End support for the three coil sets of a 400 kVA oil transformer, one above and one below, alike. x runs along the row from the middle limb, y across; z = 0 is the end of the low-voltage coils, positive away from them.

- Limbs at x = -340, 0, 340 fit a circle of 189.6.
- Low-voltage coils: radii 100 to 122. High-voltage coils: radii 134 to 164, ending at z = -20.
- Between them, a barrier with spacer strips, which also ends at z = 0, leaves ten oil ducts, centred every 36° from 18°. Oil must flow out past the yoke, which covers y = ±85 from z = 30.
- Copper bars 40 wide leave each low-voltage coil toward +y, up to z = 20.
- High-voltage wires rise at y = -195, x = -340, -245, 0, 95, 245 and 340, and need bracing.
- Four M12 ties at x = ±170, y = ±115 clamp the coils against short-circuit forces. They bear on steel flanges beside the yoke, which press the piece at z = 30 from y = ±85 to ±140 and let no oil through.
- The tank's walls are at y = ±235.

240 a year, in hot oil.

The piece must press, insulate and let oil through at once. Laminated pressboard does all three in oil, and it routes cleanly. I use a 50 mm board and put every recess on the coil side, so one set-up makes it and no mould is needed.

The board's face presses the high-voltage coils at z = -20. Recesses of 268 mm, 20 mm deep, take the taller low-voltage coils. Limb holes are 191 mm.

Five grooves across each limb's centre serve its ten ducts. They are 30 mm wide and 30 mm deep, and leave 20 mm of board. Those that point at the next limb would end blind, so a cross groove midway between limbs leads their oil out.

Deeper grooves, 44 mm wide with their floor at z = 22, clear the copper bars. The edge at y = -215 has six notches, 20 mm wide, in which the high-voltage wires are tied.

The part in build123d (millimetres):

```python
"""Coil platen. Presses the coils; the taller LV coils stand in its recesses. A groove leads from each oil duct out to its edge, deeper ones take the LV leads, and notches brace the HV leads."""

from math import radians, sin, tan
from build123d import *

LIMB_PITCH = 340
LIMBS = (-LIMB_PITCH, 0, LIMB_PITCH)
PLATEN_T, END_GAP, PLATEN_LEDGE, LIMB_HOLE = 30, 20, 215, 191
HV_COIL = (134, 164)
DUCT_STRIPS = 10
OIL_GROOVE_W, OIL_GROOVE_Z, OIL_GROOVE_LS = 30, 10, (358, 560)  # the grooves that point at the next limb end in a cross groove
TIE_Y = 115
LEAD_W = 40
LEAD_T = 5
PHASE_FOOT = (190, 17.5)
HV_LEAD_Y = -195
TAP_LEAD_XS = (-245, 95, 245)
ADD = Mode.ADD
CUT = Mode.SUBTRACT
RIGHT = (1, 0, 0)
BACK = (0, 1, 0)
UP = (0, 0, 1)
WAYS = {"x": RIGHT, "y": BACK, "z": UP}
SIDES = (-1, 1)
FAR = 6000


def across(axis, at):
    """The sketch plane square to an axis. Its coordinates are y, z or x, z or x, y."""
    return {"x": Plane.YZ.offset(at), "y": Plane.XZ.offset(-at), "z": Plane.XY.offset(at)}[axis]


def outline(points, plane):
    """A closed sketch through points (u, v), or (u, v, radius) for a round corner."""
    corners = []
    for before, here, after in zip([points[-1], *points], points, [*points[1:], points[0]]):
        p = Vector(here[:2])
        if len(here) == 2 or not here[2]:
            corners.append([p])
            continue
        a, b = (Vector(before[:2]) - p).normalized(), (Vector(after[:2]) - p).normalized()
        half = radians(a.get_angle(b)) / 2
        corners.append([p + a * (here[2] / tan(half)), p + (a + b).normalized() * (here[2] / sin(half) - here[2]), p + b * (here[2] / tan(half))])
    with BuildSketch(plane) as sketch:
        with BuildLine():
            for corner, following in zip(corners, [*corners[1:], corners[0]]):
                if len(corner) == 3:
                    ThreePointArc(*corner)
                if (following[0] - corner[-1]).length > 1e-6:
                    Line(corner[-1], following[0])
        make_face()
    return sketch.sketch


def span(u0, u1, v0, v1, r=0):
    return [(u0, v0, r), (u1, v0, r), (u1, v1, r), (u0, v1, r)]


def prism(axis, points, start, end, mode=ADD):
    """Extrudes an outline along an axis."""
    extrude(outline(points, across(axis, min(start, end))), amount=abs(end - start), dir=WAYS[axis], mode=mode)


def block(x0, x1, y0, y1, z0, z1, mode=ADD):
    prism("z", span(x0, x1, y0, y1), z0, z1, mode)


def window(axis, points):
    prism(axis, points, -FAR, FAR, CUT)


def rounds(axis, centres, d, start, end, mode=ADD):
    with BuildSketch(across(axis, min(start, end))) as sketch:
        with Locations(*centres):
            Circle(d / 2)
    extrude(sketch.sketch, amount=abs(end - start), dir=WAYS[axis], mode=mode)


def holes(axis, centres, d, start=-FAR, end=FAR):
    rounds(axis, centres, d, start, end, CUT)


LEAD_GROOVE = (LEAD_W + 4, PHASE_FOOT[1] + LEAD_T / 2 + 2)  # width and floor
DUCT_ANGLES = [(k + 0.5) * 360 / DUCT_STRIPS for k in range(DUCT_STRIPS // 2)]
OIL_GROOVES = [(x, angle, OIL_GROOVE_LS[30 < angle < 150]) for x in LIMBS for angle in DUCT_ANGLES] + [(s * LIMB_PITCH / 2, 90, OIL_GROOVE_LS[1]) for s in SIDES]
recessed = True

half, centres = LIMB_PITCH + HV_COIL[1] + 1, [(x, 0) for x in LIMBS]
with BuildPart() as part:
    prism("z", span(-half, half, -PLATEN_LEDGE, HV_COIL[1] + 1, 120), -END_GAP, PLATEN_T)
    holes("z", centres, LIMB_HOLE)
    holes("z", [(s * LIMB_PITCH / 2, e * TIE_Y) for s in SIDES for e in SIDES], 14)
    for x in (*LIMBS, *TAP_LEAD_XS):
        window("z", span(x - 10, x + 10, -FAR, HV_LEAD_Y + 10, 10))
    for x in LIMBS * recessed:
        holes("z", [(x, 0)], 2 * HV_COIL[0], -END_GAP, 0)
        block(x - LEAD_GROOVE[0] / 2, x + LEAD_GROOVE[0] / 2, 0, FAR, -END_GAP, LEAD_GROOVE[1], CUT)
    for x, angle, length in OIL_GROOVES * recessed:
        with Locations(Pos(x, 0, OIL_GROOVE_Z) * Rot(0, 0, angle)):
            Box(length, OIL_GROOVE_W, END_GAP + OIL_GROOVE_Z, align=(Align.CENTER, Align.CENTER, Align.MAX), mode=CUT)

result = part.part
```
